One end of a hoist shaft in a warehouse robot needs an upright support on a flat steel deck. Measured from the deck point under the shaft, and seen from the spool's side, the 20 mm shaft turns 90 mm up in a 6004 bearing (42 x 12 mm), a tape roller with 86 mm flanges turns on an M8 shoulder screw 61 mm to the left and 12 mm up, dipping into a slot in the deck beside the support, and a tray carrying the battery rests 150 mm up, with an M8 fixing 35 mm to the left. The spool on the shaft has 108 mm flanges, and a slack tape must not slip off spool or roller; the tape pulls up to 475 N, the shaft's belt transmits up to 1.1 kN, and 1,000 supports are needed a year.

The support has to hold a bearing, a roller and a tray in fixed relation, so I mill it as one plate of 6061-T6, 16 mm thick. The bearing's seat is 41.98 mm wide for a press fit and 12 mm deep, which leaves a 4 mm shoulder behind the outer ring.

The foot is 145 mm long, because the roller lies well to the left. Two M8 threads in its lower edge stand 108 mm apart. Even if belt and tape pulled the same way at shaft height, 1.6 kN x 90 / 108 would put only about 1.3 kN on one screw. Two reamed holes beside them take 6 mm dowels, which keep the shaft in line.

Above the roller the plate narrows to a column up to the tray, with an M8 thread in its top edge. Two through holes of 5.98 mm hold long pins, 0.5 mm outside the flanges of spool and roller, so a slack tape stays in.

The model, in build123d:

```python
"""Hoist cheek left: the support, drawn lying down. From the deck point under the shaft, y is the height above the deck, and z runs through the plate toward the spool."""

import functools
import math
from collections import namedtuple
from build123d import *

UP, DOWN = (0, 0, 1), (0, 0, -1)
ON_BASE = (Align.CENTER, Align.CENTER, Align.MIN)
PITCH = {3: 0.5, 4: 0.7, 5: 0.8, 6: 1, 8: 1.25, 10: 1.5, 16: 2}  # ISO 261
DOWEL_FIT = 0.02
LARGE_DOWEL_IN = 7
Drilling = namedtuple("Drilling", "at along d depth through thread pitch sink ream flat", defaults=(True, 0, 0, 0, False, False))


def tapped(size, at, depth, along=DOWN, through=True, pitch=None):
    pitch = pitch or PITCH[size]
    return Drilling(at, along, round(size - pitch + 0.01, 1), depth, through, size, pitch)


def dowel_seat(size, at, depth, along=DOWN):
    """Blind, and reamed for a pin that is pressed in so deep."""
    return Drilling(at, along, size - DOWEL_FIT, depth + 1, False, ream=True)


def polar(centre, radius, angle):
    return centre[0] + radius * math.cos(math.radians(angle)), centre[1] + radius * math.sin(math.radians(angle))


BEARING_PRESS = 0.02
SHAFT_H = 90
CHEEK_T = 16
CHEEK_H = 150
HOIST_BEARING = (20, 27, 42, 12)  # 6004
HOIST_SEAT_D = HOIST_BEARING[2] - BEARING_PRESS
ROLLER_AT = (61, 12)
ROLLER_FLANGE_R = 43
CHEEK_OUTLINE = [(-31, 0, 2), (114, 0, 2), (114, 40, 8), (48, 85, 12), (48, CHEEK_H, 2), (5, CHEEK_H, 10), (-31, 112, 15)]
CHEEK_FEET, CHEEK_DOWELS, CHEEK_PILLAR = (-20, 88), (-5, 103), 35
SPOOL_R = 54
KEEPER, KEEPER_GAP = (6, 55), 0.5  # pins just outside the flanges keep a slack tape on its roller and its spool
KEEPERS = [polar(at, radius + KEEPER_GAP + KEEPER[0] / 2, angle) for at, radius, angle in ((ROLLER_AT, ROLLER_FLANGE_R, 20), ((0, SHAFT_H), SPOOL_R, 250))]


def cheek_holes(hand):
    face = [tapped(8, (hand * ROLLER_AT[0], ROLLER_AT[1], CHEEK_T), CHEEK_T), *(Drilling((hand * x, y, CHEEK_T), DOWN, KEEPER[0] - DOWEL_FIT, CHEEK_T, ream=True) for x, y in KEEPERS)]
    edges = [*(tapped(8, (hand * x, 0, CHEEK_T / 2), 18, (0, 1, 0), False) for x in CHEEK_FEET), tapped(8, (hand * CHEEK_PILLAR, CHEEK_H, CHEEK_T / 2), 18, (0, -1, 0), False)]
    dowels = [dowel_seat(6, (hand * x, 0, CHEEK_T / 2), LARGE_DOWEL_IN, (0, 1, 0)) for x in CHEEK_DOWELS]
    return face, edges, dowels


def outline(points, plane=Plane.XY):
    """A closed outline through (x, y) or (x, y, corner radius)."""
    plain = [tuple(p[:2]) for p in points]
    if sum(a[0] * b[1] - a[1] * b[0] for a, b in zip(plain, plain[1:] + plain[:1])) < 0:
        plain.reverse()
    with BuildSketch(plane) as sketch:
        Polygon(*plain, align=None)
        for x, y, radius in (p for p in points if len(p) > 2):
            fillet(sketch.vertices().sort_by_distance((x, y, 0))[0], radius)
    return sketch.sketch


def half_section(profile):
    return outline(profile, Plane.XZ)


def drill_depth(hole):
    """A blind thread is drilled three pitches deeper."""
    return hole.depth + (0 if hole.through else 3 * hole.pitch)


@functools.cache
def hole_body(hole):
    radius, end = (hole.thread or hole.d) / 2, drill_depth(hole)
    profile = [(0, 0), *([(hole.sink / 2, 0), (radius, radius - hole.sink / 2)] if hole.sink else [(radius, 0)]), (radius, -hole.depth)]
    if end > hole.depth:
        profile += [(hole.d / 2, -hole.depth), (hole.d / 2, -end)]
    with BuildPart() as body:
        revolve(half_section([*profile, (0, -end - (0 if hole.through or hole.flat else 0.3 * hole.d))]), Axis.Z)
    return body.part


def drill(holes):
    """Cuts the holes from the part that is being built."""
    add([Plane(h.at, z_dir=-Vector(h.along)).location * hole_body(h._replace(at=None, along=None)) for h in holes], mode=Mode.SUBTRACT)


def rod(d, z0, z1, at=((0, 0),), mode=Mode.ADD):
    """Adds or cuts upright cylinders."""
    with Locations(*((x, y, z0) for x, y in at)):
        Cylinder(d / 2, z1 - z0, align=ON_BASE, mode=mode)


def make_hoist_cheek_right():
    with BuildPart() as cheek:
        extrude(outline(CHEEK_OUTLINE), CHEEK_T, UP)
        drill([Drilling((0, SHAFT_H, CHEEK_T), DOWN, HOIST_SEAT_D, HOIST_BEARING[3], sink=HOIST_SEAT_D + 1), *sum(cheek_holes(1), [])])
        rod(HOIST_BEARING[2] - 5, 0, CHEEK_T, [(0, SHAFT_H)], Mode.SUBTRACT)
    return cheek.part


with BuildPart() as cheek:
    mirror(make_hoist_cheek_right(), Plane.YZ)

result = cheek.part
```
